- Sliding deck that carries labware under a pipetting head, and 270 mm forward for loading.
- Datum: carriage tops z = 0; x = 0 midway between the rails; y = 0 at the front carriages, rearward positive.
- Four carriages at x = ±150, y = 0 and 116, each with four M4 threads, 26 x 26 mm apart and 5 deep.
- Eight plates, footprint 127.76 x 85.48 mm, standing at z = 8: x = 2 and 137, y = -194, -94, 6, 106. Set down by hand, they may shift 0.4 mm each way.
- A tip stand rests on x = -205 to -67 and hooks over front and rear edges. A front panel hangs beside it. M4 screws hold both at z = 6: the stand at x = -185 and -87, front and rear, the panel at x = -10, 50 and 190.
- Rear stop with a 10 x 3 mm magnet: x = 0, y = 160, z = 6.
- A fixed wall stands at x = 218.
- Load: 120 N down at y = -212, on the tip stand.
- Ethanol, UV. 300 a year.

Eight located plates and four carriages call for one stiff, flat piece, so it is milled from 12 mm aluminium plate, 416 x 408 mm, and anodised.

Each nest is 128.4 x 86.2 mm and 4 deep, which leaves a plate 0.32 to 0.36 mm on each side; a 1 mm chamfer leads it in. Holes of 9 mm relieve the corners. Without them a thick cutter would leave radii that foul the plate's corners.

The tip stand's strip keeps its full thickness, because the 120 N acts there, far ahead of the carriages. Even if that 146 mm strip carried it alone, it would sink 120 x 212² x (212 + 116) / (3 x 69,000 x 21,024) = 0.41 mm.

Sixteen M4 screws hold the carriages. Their heads sit 3.5 mm above the underside, so they end 0.5 mm below the nests' floor and no plate rocks on them. Stand and front panel screw into the edges at mid-thickness. A 3.3 mm deep pocket in the rear edge takes the mating magnet.

The model, in CadQuery:

```python
"""Platform. The brief's datum lies at x = 0, y = 340, z = 154 here."""

import cadquery as cq

DECK = 126
RAIL_H15 = 28
TABLE = (-208, 208, 92, 500)
TABLE_T = 12
TABLE_Z = DECK + RAIL_H15
TABLE_TOP = TABLE_Z + TABLE_T
TRACK_X = (-150, 150)
TRUCK_Y = (340, 456)
ROWS = (146, 246, 346, 446)
COLUMNS = (2, 137)
NEST = (128.4, 86.2)
NEST_DEEP = 4
LEAD_IN = 1
STAND_SCREWS = (-185, -87)
APRON_SCREWS = (-10, 50, 190)


def grid(a, b, at=(0, 0)):
    return [(at[0] + i * a / 2, at[1] + j * b / 2) for i in (-1, 1) for j in (-1, 1)]


def blind_hole(point, d, depth):
    """A hole that ends in the drill's point."""
    return (
        cq.Workplane("XY", origin=point)
        .polyline([(0, 0), (d / 2, 0), (d / 2, -depth), (0, -depth - 0.3 * d)])
        .close()
        .revolve(360, (0, 0), (0, 1))
    )


NESTS = [(x, y) for x in COLUMNS for y in ROWS]
TRUCK_SCREWS = [p for x in TRACK_X for y in TRUCK_Y for p in grid(26, 26, (x, y))]

middle = TABLE_Z + TABLE_T / 2
x0, x1, y0, y1 = TABLE
top = cq.Workplane("XY", origin=(0, 0, TABLE_TOP))
front = cq.Workplane("XZ", origin=(0, y0, middle))
back = cq.Workplane("ZX", origin=(0, y1, middle))

# SBS nest
nests = (
    cq.Workplane("XY", origin=(0, 0, TABLE_TOP - NEST_DEEP))
    .pushPoints(NESTS)
    .rect(*NEST)
    .extrude(NEST_DEEP)
    .edges("|Z")
    .fillet(1.5)
)

result = (
    cq.Workplane("XY", origin=(x0, y0, TABLE_Z))
    .box(x1 - x0, y1 - y0, TABLE_T, centered=False)
    .cut(nests)
    .faces(">Z")
    .edges(cq.selectors.BoxSelector((x0 + 1, y0 + 1, TABLE_TOP - 1), (x1 - 1, y1 - 1, TABLE_TOP + 1)))
    .chamfer(LEAD_IN)
    .copyWorkplane(top)
    .pushPoints([c for n in NESTS for c in grid(NEST[0] - 4, NEST[1] - 4, n)])
    .circle(9 / 2)
    .cutBlind(-NEST_DEEP)
    .copyWorkplane(top)
    .pushPoints(TRUCK_SCREWS)
    .cboreHole(4.5, 8, TABLE_T - 3.5)
    .copyWorkplane(front)
    .pushPoints([(x, 0) for x in STAND_SCREWS + APRON_SCREWS])
    .hole(4, 10)
    .copyWorkplane(back)
    .pushPoints([(0, x) for x in STAND_SCREWS])
    .hole(4, 10)
    .cut(blind_hole((0, y1, middle), 10.1, 3.3))
)
```
